- A threaded cup in a drum's bung hangs under a U-shaped loop of 14 mm rod. The loop holds the cup on its closed side only. This part holds the other side, between the two legs.
- Datum: the cup's axis and top face. The cup is 52.5 mm inside and 60.3 mm outside.
- The legs' axes lie 6.5 mm above the top face. The clear width between them is 52 mm at the cup's axis, and each leg spreads by 1° away from it.
- A mixer's hinged blades, hanging within 49 mm, are lowered into the cup by hand. They may arrive 6 mm off centre toward this part, and must slide in without catching.
- Side force on the mixer tilts the cup with 7.5 N·m.
- It gets wet with water and cleaners.
- Yearly number: 1,000.

This is a filler piece between two rods, with one shaped edge. I cut it by laser from 12 mm S235 plate, which stays within the rods' height. It is welded to both legs and to the cup, then zinc plated with them.

Its sides follow the legs' 1° spread with 0.1 mm of gap, so the weld has little to fill. The hollow edge has the cup's own radius of 26.25 mm, so there is no step where the blades pass.

Above a straight 3 mm, that edge flares at 30° to a radius of 31.4 mm. Blades hanging within 49 mm can then be 31.4 − 24.5 = 6.9 mm off centre and still be led in. The laser can't cut this slope, so a ball mill does.

The plate reaches 38 mm from the axis, 7.9 mm beyond the cup's outside, which leaves a corner for the weld underneath. The tilting moment pulls there with about 7.5/0.056 = 134 N.

CAD program (CadQuery, mm):

```python
"""Cup bridge. Plate between the loop's legs that carries the open side of the cup; its hollow edge follows the cup's bore, and flares to fold the blades as they go in."""

from math import cos, radians, sqrt, tan
import cadquery as cq

ROD_D = 14
LOOP_R = 33
LOOP_SPLAY = 1
CUP_BORE = 52.5
BRIDGE_FROM, BRIDGE_TO, BRIDGE_T, BRIDGE_CORNER, WELD_GAP = 15, 38, 12, 1, 0.1  # the first two from the cup's axis toward the loop's open end
FLARE, BRIDGE_FLARE_H = 30, 9  # lead-in for the folded blades: angle from the axis, height
BRIDGE_MOUTH_R = CUP_BORE / 2 + BRIDGE_FLARE_H * tan(radians(FLARE))

inside = (LOOP_R - ROD_D / 2 - WELD_GAP) / cos(radians(LOOP_SPLAY))
near, far = (inside + x * tan(radians(LOOP_SPLAY)) for x in (BRIDGE_FROM, BRIDGE_TO))
tip = sqrt((CUP_BORE / 2) ** 2 - BRIDGE_FROM**2)  # where the bore meets the near edge

bridge = (
    cq.Workplane("XY")
    .moveTo(BRIDGE_FROM, -near)
    .lineTo(BRIDGE_TO, -far)
    .lineTo(BRIDGE_TO, far)
    .lineTo(BRIDGE_FROM, near)
    .lineTo(BRIDGE_FROM, tip)
    .threePointArc((CUP_BORE / 2, 0), (BRIDGE_FROM, -tip))
    .close()
    .extrude(BRIDGE_T)
    .edges("|Z")
    .fillet(BRIDGE_CORNER)
    .faces(">Z")
    .workplane(origin=(0, 0, BRIDGE_T))
    .cskHole(CUP_BORE - 2, 2 * BRIDGE_MOUTH_R, 2 * FLARE)
)

result = bridge
```
